We need the frame of an air-driven slide, 1,500 a year. Datum: the thrust axis at the front face, x rearward, y across. The machine's face lies 19.05 mm below the axis.

- Guides: lines at y = ±41.275, parallel within 0.03 mm. Each holds two ball bushings, 22.22 mm diameter × 31.75 long, with a 1.07 mm snap ring (groove diameter 23.65) between them at x = 36 and a 1 mm push-in retainer outside each.
- Cylinder: its 35 mm square head seats at x = 24.5, with a 15.92 mm nose reaching 7 mm forward. Four 8-32 × 25.4 screws on a 26.2 mm square enter from the front. The cylinder continues to x = 135 and must come out rearward.
- Machine: at x = 15, 5/16 in socket screws at y = ±23.8 and 1/4 in dowels at y = ±54.

A moving plate stops 1.7 mm ahead of the front face. Shock: 4.3 kN along the axis, either way. Limits: 135 mm wide, 42 high, 0.6 kg.

The mass limit rules out steel: this shape weighs about 0.47 kg in 6061-T6 and nearly three times that in steel. The outside is one constant section, 120.65 × 38.1 mm, so I saw it from an extruded profile and mill the rest, then anodise.

Two bushings and their ring take 64.6 mm. A length of 72 mm leaves 3.7 mm at each mouth for the retainers. The guide bores are 22.225 H7 with a groove in the middle.

A 47.6 mm notch, open at the rear, lets the cylinder slide out. Its 5.2 mm corners suit a stout cutter at full depth. In the 24.5 mm web, a 16 mm bore centres the nose. Counterbores 7 mm deep sink the screw heads clear of the moving plate and leave 7.9 mm of thread in the head.

The dowel holes are 8 mm deep. They take the shock at 2,150 / (6.35 × 8) = 42 MPa. The thinnest wall, between a cylinder screw's counterbore and a shallow groove of the profile, is 1.35 mm.

CAD program (FreeCAD, mm):

```python
"""Body. Origin on the rod's axis in the front face."""

import FreeCAD as App
import Part
from FreeCAD import Vector

LEAD_IN = 0.4  # chamfer at the mouths of holes
BODY_L, BODY_W, BODY_H = 72, 120.65, 38.1
BODY_BEVEL = 1
SHAFT_SPAN = 82.55
FLUTE_W, FLUTE_DEPTH, FLUTE_FLANK = 9.6, 0.6, 0.7  # shallow grooves of the extrusion
FLUTE_INNER_Y = 11.3
WEB, NOTCH_W, NOTCH_R = 24.5, 47.6, 5.2
GUIDE_BORE = 22.225  # H7 housing of a 1/2 in ball bushing
STOP_GROOVE_D, STOP_GROOVE_W = 23.65, 1.2  # in the middle of each bore, for a 7/8 in snap ring
MOUNT_X, MOUNT_SPAN = 15, 47.6
MOUNT_HOLE, MOUNT_CBORE, MOUNT_CBORE_DEPTH = 8.7, 13, 12  # for 5/16 in socket head cap screws
BASE_DOWEL, BASE_DOWEL_SPAN, BASE_DOWEL_DEPTH = 6.35, 108, 8  # 1/4 in dowels underneath take the knock of the stops
BASE_DOWEL_DRILL, BASE_DOWEL_DRILL_DEPTH = 6.1, 9
PILOT_BORE = 16  # H7, bored with the guides; takes the cylinder's nose
TIE_CLEAR = 4.5
SCREW_CBORE, SCREW_CBORE_DEPTH = 8, 7  # cylinder screws in the front face
TIE_SQUARE = 26.2
SIDES = (-1, 1)
TIE_PLACES = [(u * TIE_SQUARE / 2, v * TIE_SQUARE / 2) for u, v in ((-1, -1), (1, -1), (1, 1), (-1, 1))]
FLUTE_PLACES = (-SHAFT_SPAN / 2, -FLUTE_INNER_Y, FLUTE_INNER_Y, SHAFT_SPAN / 2)

BACKWARD, FORWARD = Vector(1, 0, 0), Vector(-1, 0, 0)
UP, DOWN = Vector(0, 0, 1), Vector(0, 0, -1)


def mouth(d, place, way, lead_in=LEAD_IN):
    """A 90 degree cone that chamfers the mouth of a hole; way points into the material."""
    r = d / 2 + lead_in
    return Part.makeCone(r, 0, r, place, way)


def chamfered_hole(d, depth, place, way, lead_in=LEAD_IN):
    """A flat-bottomed hole with a 90 degree lead-in, from place along way."""
    return Part.makeCylinder(d / 2, depth, place, way).fuse(mouth(d, place, way, lead_in))


def body_outline():
    """Corners (y, z) of the body's extrusion."""
    y, z = BODY_W / 2, BODY_H / 2
    top = [(-y, z - BODY_BEVEL), (-y + BODY_BEVEL, z)]
    for middle in FLUTE_PLACES:
        left, right = middle - FLUTE_W / 2, middle + FLUTE_W / 2
        top += [(left, z), (left + FLUTE_FLANK, z - FLUTE_DEPTH), (right - FLUTE_FLANK, z - FLUTE_DEPTH), (right, z)]
    top += [(y - BODY_BEVEL, z), (y, z - BODY_BEVEL)]
    return [(u, -v) for u, v in top] + top[::-1]


corners = [Vector(0, y, z) for y, z in body_outline()]
body = Part.Face(Part.makePolygon(corners + corners[:1])).extrude(Vector(BODY_L, 0, 0))

# Notch for the cylinder
notch = Part.makeBox(BODY_L, NOTCH_W, 2 * BODY_H, Vector(WEB, -NOTCH_W / 2, -BODY_H))
notch = notch.makeFillet(NOTCH_R, [e for e in notch.Edges if e.BoundBox.ZLength > BODY_H])
cuts = [notch]

for side in SIDES:
    y = side * SHAFT_SPAN / 2
    # Bushing bores
    cuts.append(chamfered_hole(GUIDE_BORE, BODY_L, Vector(0, y, 0), BACKWARD))
    cuts.append(mouth(GUIDE_BORE, Vector(BODY_L, y, 0), FORWARD))
    # Grooves for the rings that stop the bushings
    groove_start = Vector((BODY_L - STOP_GROOVE_W) / 2, y, 0)
    cuts.append(Part.makeCylinder(STOP_GROOVE_D / 2, STOP_GROOVE_W, groove_start, BACKWARD))

# Pilot bore and screw holes for the cylinder
cuts.append(chamfered_hole(PILOT_BORE, WEB, Vector(0, 0, 0), BACKWARD))
cuts.append(mouth(PILOT_BORE, Vector(WEB, 0, 0), FORWARD))
for y, z in TIE_PLACES:
    place = Vector(0, y, z)
    cuts.append(Part.makeCylinder(TIE_CLEAR / 2, WEB, place, BACKWARD))
    cuts.append(chamfered_hole(SCREW_CBORE, SCREW_CBORE_DEPTH, place, BACKWARD))

for side in SIDES:
    # Mounting holes, with lead-ins at both faces
    y = side * MOUNT_SPAN / 2
    cuts.append(chamfered_hole(MOUNT_HOLE, BODY_H, Vector(MOUNT_X, y, -BODY_H / 2), UP))
    cuts.append(chamfered_hole(MOUNT_CBORE, MOUNT_CBORE_DEPTH, Vector(MOUNT_X, y, BODY_H / 2), DOWN))
    # Dowel holes of the mounting face
    place = Vector(MOUNT_X, side * BASE_DOWEL_SPAN / 2, -BODY_H / 2)
    cuts.append(Part.makeCylinder(BASE_DOWEL_DRILL / 2, BASE_DOWEL_DRILL_DEPTH, place, UP))
    cuts.append(chamfered_hole(BASE_DOWEL, BASE_DOWEL_DEPTH, place, UP))

for tool in cuts:
    body = body.cut(tool)

result = body.removeSplitter()
Part.show(result)
```
